Inside a kit servo, one piece must hold motor, encoder and lead socket between two half shells. X runs from the output shaft to the tail, Y toward the motor, Z from the shells' joint. The motor, 30 mm across, lies along Z at (64, 16) with its face at Z = 3.6, a 6 mm boss, and two M2 threads on a 21 mm circle. Two 1.5 mm spindles stand at (56.0, 16.4) and (72.4, 16.0), with their gears' lower thrust face at Z = 6.2. A 1 mm encoder board stands upright at Y = 6.9, from X = 58.5 to 78. The socket, 12.2 x 13 x 13 mm with side barbs, opens at X = 96, centred on Y = 17.6. Kit pins enter from the tail at X = 80, Y = 0, Z = ±4. Their collars, 5.7 mm across and 1.6 mm long, belong with their middle at X = 84; their sprung lips, 5.2 mm across, then lie between X = 76.9 and 76.15. The drum's room has a radius of 16.4 mm, and its open rear sector must be closed to Z = ±10. Motor stall torque is 21 mN·m. 300,000 a year.

Everything here hangs on one plate, so one moulding sets the distances between the motor and the feet of the spindles. The plate is 1.6 mm thick and lies on the motor's face. At stall each screw sees only 0.021 / 0.021 = 1.0 N. The spindles stand in bosses up to Z = 6.2. Their holes go right through, and the motor's face stops them.

A ribbed band, part of the same ABS moulding, closes the drum's open sector. At the tail it runs into a box with walls of about 1.45 mm round the socket, whose barbs catch in two side windows. Below the box, a block has the two pin holes. In a plain hole, a kit pin's collar stops on the block's face, 0.7 mm short of its place, and its lips have no edge to click behind. So each hole has a counterbore for the collar at the tail, 6.2 mm across and 0.8 mm deep, and the block's inner face has a groove for the lips, 5.8 mm wide and 0.8 mm deep, right through along Z, across both holes. The lips have 0.3 mm to spare on each side, and the groove's side walls are at least 0.5 mm thick. The plate's edge is cut away in front of the groove. Two slotted posts hold the encoder board, and openings in the plate let the wires through.

The mould parts in the plate, at Z = 4.4, so band and box taper both ways from there. One slide from the tail forms the socket's seat and both pin holes, since all three open the same way. The groove opens along Z, so the two mould halves form it.

CAD program (FreeCAD, mm):

```python
"""Carrier."""

import math

import FreeCAD as App
import Part
from FreeCAD import Vector

DRAFT = 0.6
LEAD_IN = 0.3
PITCH = 8
BEAM_W, BEAM_T = 7.4, 7.8
HOLE_D, SINK_D, SINK_H = 4.9, 6.2, 0.8
LIP_GROOVE_W = 5.8  # the pins' lips are 5.2 across
SHELL_WALL = 1.4
BULGE_AT = (46, 6.6)
BODY_END = 83.5
DRUM_AT = (64, 16)
DRUM_R = 17.8
FLANK_TOP = 15.4
SHELL_SCREWS = [(12.4, 9.2), (12.4, -9.2), (44.3, -9.1), (44.6, 17.1), (73.4, -1.2)]
HOOD_FROM, HOOD_TOP, HOOD_Z, HOOD_RIBS, HOOD_RIB_STEP = 141, 30.3, 10, 9, 9.6
PORT_BOX = (81.6, 96, 9.6, 25.6)  # X from, X to, Y from, Y to
PORT_Z, REAR_BLOCK_X = 7.6, 80
PLATE_Z, PLATE_T = 3.6, 1.6
MOTOR_BOSS = 6
MOTOR_PCD, MOTOR_TURN, MOTOR_SCREW = 21, 97, (2, 4)  # the screws have a dry nylon locking patch: liquid thread lock cracks ABS
CARRIER_CORED = (79.8, 26.9)
ENCODER_BOARD_X = (58.5, 78)
ENCODER_BOARD_Y = 7.4
ENCODER_BOARD_T = 1
PINION = (0.4, 10, 0.25, 5.8, 9.4)
ENCODER = (0.4, 32, -0.25, 7.2, 8.4)
FIRST_IDLER = (0.4, 30, -0.25, 6.8, 9.2)
SECOND_WHEEL = (0.4, 40, 0.25, 6.6, 9)
THIN_SPINDLE = (1.5, 9.8)
SEAT_PLAY = 0.03
THIN_THRUST_Z = (6.2, 11.8)
JACK_W, JACK_H, JACK_L = 12.2, 13, 13
JACK_BARB_Y = (5, 8)
JACK_BARB_Z = (1.1, 3.1)

X_AXIS, Y_AXIS, Z_AXIS = Vector(1, 0, 0), Vector(0, 1, 0), Vector(0, 0, 1)


def polar(r, angle, about=(0, 0)):
    return about[0] + r * math.cos(math.radians(angle)), about[1] + r * math.sin(math.radians(angle))


def disc(d, at, base, top, angle=DRAFT):
    """A round solid along Z, full size at base and narrowing toward top."""
    r, h = d / 2, abs(top - base)
    if not angle:
        return Part.makeCylinder(r, h, Vector(at[0], at[1], min(base, top)))
    (z, r_low), (_, r_high) = sorted([(base, r), (top, r - h * math.tan(math.radians(angle)))])
    return Part.makeCone(r_low, r_high, h, Vector(at[0], at[1], z))


def rect(x0, x1, y0, y1, *r):
    x0, x1 = sorted((x0, x1))
    return [(x0, y0, *r), (x1, y0, *r), (x1, y1, *r), (x0, y1, *r)]


def outline(corners, z, inset):
    """The edges of an anticlockwise polygon, moved inward; a third number rounds that corner."""
    normals = []
    for a, b in zip(corners, corners[1:] + corners[:1]):
        length = math.dist(a[:2], b[:2])
        normals.append(Vector((a[1] - b[1]) / length, (b[0] - a[0]) / length, 0))
    stops = []
    for i, (x, y, *r) in enumerate(corners):
        before, after = normals[i - 1], normals[i]
        corner = Vector(x, y, z)
        miter = (before + after) * (1 / (1 + before.dot(after)))
        if r:
            centre, radius = corner + miter * r[0], r[0] - inset
            middle = (before + after).normalize()
            stops.append([centre - before * radius, centre - middle * radius, centre - after * radius])
        else:
            stops.append([corner + miter * inset])
    edges = []
    for stop, following in zip(stops, stops[1:] + stops[:1]):
        if len(stop) == 3:
            edges.append(Part.Arc(*stop).toShape())
        edges.append(Part.LineSegment(stop[-1], following[0]).toShape())
    return edges


def drafted(corners, base, top, angle=DRAFT):
    """The polygon extruded along Z, full size at base and narrowing toward top."""
    first = outline(corners, base, 0)
    last = outline(corners, top, abs(top - base) * math.tan(math.radians(angle)))
    faces = [Part.Face(Part.Wire(first)), Part.Face(Part.Wire(last))]
    for e, f in zip(first, last):
        a, b = [v.Point for v in e.Vertexes]
        c, d = [v.Point for v in f.Vertexes]
        if isinstance(e.Curve, Part.Circle):
            turn = math.degrees(e.Length / e.Curve.Radius)
            faces.append(Part.LineSegment(a, c).toShape().revolve(e.Curve.Center, Z_AXIS, turn))
        else:
            faces.append(Part.Face(Part.makePolygon([a, b, d, c, a])))
    solid = Part.Solid(Part.Shell(faces))
    if solid.Volume < 0:
        solid.reverse()
    return solid


def seat(d, at, mouth, floor):
    """A blind hole, going down, with a lead-in at its mouth."""
    r, z = d / 2, mouth - LEAD_IN
    hole = Part.makeCylinder(r, z - floor, Vector(at[0], at[1], floor))
    return hole.fuse(Part.makeCone(r, r + LEAD_IN + 0.1, LEAD_IN + 0.1, Vector(at[0], at[1], z)))


def centre_distance(a, b):
    return a[0] * ((a[1] + b[1]) / 2 + a[2] + b[2])


def heading(a, b):
    return math.degrees(math.atan2(b[1] - a[1], b[0] - a[0]))


def between(a, from_a, b, from_b):
    """The place at these distances from a and b, to the right of the line from a to b."""
    d = math.dist(a, b)
    return polar(from_a, heading(a, b) - math.degrees(math.acos((from_a ** 2 + d ** 2 - from_b ** 2) / (2 * from_a * d))), a)


FIRST_AT = between(DRUM_AT, centre_distance(PINION, FIRST_IDLER), BULGE_AT, centre_distance(FIRST_IDLER, SECOND_WHEEL))
ENCODER_AT = polar(centre_distance(PINION, ENCODER), 0, DRUM_AT)
MOTOR_SCREWS = [polar(MOTOR_PCD / 2, MOTOR_TURN + a, DRUM_AT) for a in (0, 180)]
CARRIER_PARTING = PLATE_Z + PLATE_T / 2


def hood_sector():
    """Where the carrier's ribbed band shows between the shells."""
    low = FLANK_TOP + 0.2
    return [(DRUM_AT[0], low), (PORT_BOX[1], low), (PORT_BOX[1], 45), (40, 45), polar(25, HOOD_FROM, DRUM_AT)]


def hood(end):
    """The ribbed band, from the parting plane to end."""
    centre = Vector(DRUM_AT[0], DRUM_AT[1], 0)
    # the seams of the round faces are turned down, out of the sector
    drum = disc(2 * DRUM_R, DRUM_AT, CARRIER_PARTING, end).rotated(centre, Z_AXIS, -90)
    bore = disc(2 * (DRUM_R - SHELL_WALL - 0.35), DRUM_AT, CARRIER_PARTING, end, -DRAFT).rotated(centre, Z_AXIS, -90)
    parts = [drafted([(DRUM_AT[0], 10), (BODY_END, 10), (BODY_END, HOOD_TOP, 3), (DRUM_AT[0], HOOD_TOP)], CARRIER_PARTING, end)]
    rib = drafted(rect(DRUM_R - 0.4, DRUM_R + 0.4, -1, 1), CARRIER_PARTING, end)
    for n in range(HOOD_RIBS):
        parts.append(rib.rotated(Vector(), Z_AXIS, HOOD_FROM - (n + 0.5) * HOOD_RIB_STEP).translated(centre))
    return drum.multiFuse(parts).cut(bore).common(drafted(hood_sector(), CARRIER_PARTING, end))


def carrier_tail(end):
    """The socket housing and the block of the two rear pin holes below it, from the parting plane to end."""
    x0, x1, y0, y1 = PORT_BOX
    housing = drafted(rect(x0, x1, y0, y1, 1), CARRIER_PARTING, end)
    block = drafted(rect(REAR_BLOCK_X - BEAM_T / 2, REAR_BLOCK_X + BEAM_T / 2, -BEAM_W / 2, BEAM_W / 2), CARRIER_PARTING, end)
    neck = drafted(rect(x0 - 0.1, REAR_BLOCK_X + BEAM_T / 2, 0, y0 + 2), CARRIER_PARTING, end)
    return housing.multiFuse([block, neck])


def servo_socket_room():
    """The seat of the socket, and the window behind it for the wires."""
    x0, x1, y0, y1 = PORT_BOX
    mouth = Vector(x1, (y0 + y1) / 2, 0)
    room = drafted(rect(-JACK_W / 2 - 0.05, JACK_W / 2 + 0.05, -JACK_H / 2 - 0.05, JACK_H / 2 + 0.05), -JACK_L, 1, -DRAFT)
    window = drafted(rect(-PLATE_Z, 5, -6.2, 1), -JACK_L + 0.1, -JACK_L - 4.5)
    return [s.rotated(Vector(), Y_AXIS, 90).translated(mouth) for s in (room, window)]


def rear_holes():
    """Two pin holes, counterbored at the tail for the collars, and a groove across their inner ends, where the lips click."""
    face, floor = BEAM_T / 2, BEAM_T / 2 - SINK_H
    groove = rect(REAR_BLOCK_X - face - 2, REAR_BLOCK_X - floor, -LIP_GROOVE_W / 2, LIP_GROOVE_W / 2)  # takes the plate's edge in front of it too
    cuts = [drafted(groove, CARRIER_PARTING, z, -DRAFT) for z in (-PITCH, PITCH)]
    for z in (-PITCH / 2, PITCH / 2):
        cuts.append(Part.makeCone(HOLE_D / 2, HOLE_D / 2 + 0.1, floor + PITCH / 2, Vector(REAR_BLOCK_X - PITCH / 2, 0, z), X_AXIS))
        cuts.append(Part.makeCone(SINK_D / 2 - 0.1, SINK_D / 2, PITCH / 2 - floor, Vector(REAR_BLOCK_X + floor, 0, z), X_AXIS))
    return cuts


def barb_windows():
    """Where the socket's barbs catch; the shells' flanks cover them."""
    (ledge, toe), (low, high) = JACK_BARB_Y, JACK_BARB_Z
    x = PORT_BOX[1] - toe - 0.2
    y = (PORT_BOX[2] + PORT_BOX[3] - JACK_H) / 2 + low - 0.2
    depth = PORT_Z + 1 - JACK_W / 2
    return [Part.makeBox(toe - ledge + 0.3, high - low + 0.4, depth, Vector(x, y, z)) for z in (-PORT_Z - 1, JACK_W / 2)]


top, y_board = PLATE_Z + PLATE_T, ENCODER_BOARD_Y - ENCODER_BOARD_T / 2

plate = disc(2 * (DRUM_R - 1), DRUM_AT, PLATE_Z, top, 0).common(drafted(hood_sector(), PLATE_Z, top, 0))
plate = plate.multiFuse([
    disc(2 * (DRUM_R - SHELL_WALL - 0.3), DRUM_AT, PLATE_Z, top, 0),
    drafted(rect(DRUM_AT[0], PORT_BOX[0] + 0.2, 1.5, FLANK_TOP - SHELL_WALL - 0.3), PLATE_Z, top, 0),
])
holes = [disc(MOTOR_BOSS + 0.1, DRUM_AT, PLATE_Z, top, 0), disc(4.4, SHELL_SCREWS[-1], PLATE_Z, top, 0)]
holes += [disc(MOTOR_SCREW[0] + 0.3, at, PLATE_Z, top, 0) for at in MOTOR_SCREWS]
for way in (rect(69.5, 74.5, -3, 5, 1), rect(79.6, PORT_BOX[0] + 0.3, 9.8, 15.4)):  # ways for the motor's and the socket's wires
    holes.append(drafted(way, PLATE_Z, top, 0))
plate = plate.cut(holes)

parts = [hood(-HOOD_Z), carrier_tail(PORT_Z), carrier_tail(-PORT_Z), plate]
parts += [disc(3.6, at, top - 0.1, THIN_THRUST_Z[0]) for at in (FIRST_AT, ENCODER_AT)]
for x, way in zip(ENCODER_BOARD_X, (-1, 1)):  # slotted posts for the encoder board
    parts.append(drafted(rect(x - way * 0.9, x + way * 1.2, y_board - 1.55, y_board + 1.55), top - 0.1, top + 3))
carrier = hood(HOOD_Z).multiFuse(parts)

cuts = [drafted(rect(ENCODER_BOARD_X[0] - 0.1, ENCODER_BOARD_X[1] + 0.1, y_board - 0.6, y_board + 0.6), top, top + 4, 0)]
cuts += [seat(THIN_SPINDLE[0] + SEAT_PLAY, at, THIN_THRUST_Z[0], 0) for at in (FIRST_AT, ENCODER_AT)]
cuts.append(disc(3.4, CARRIER_CORED, HOOD_Z, -HOOD_Z + SHELL_WALL))
cuts += servo_socket_room() + barb_windows()
cuts += rear_holes()

result = carrier.cut(cuts).removeSplitter()
Part.show(result)
```
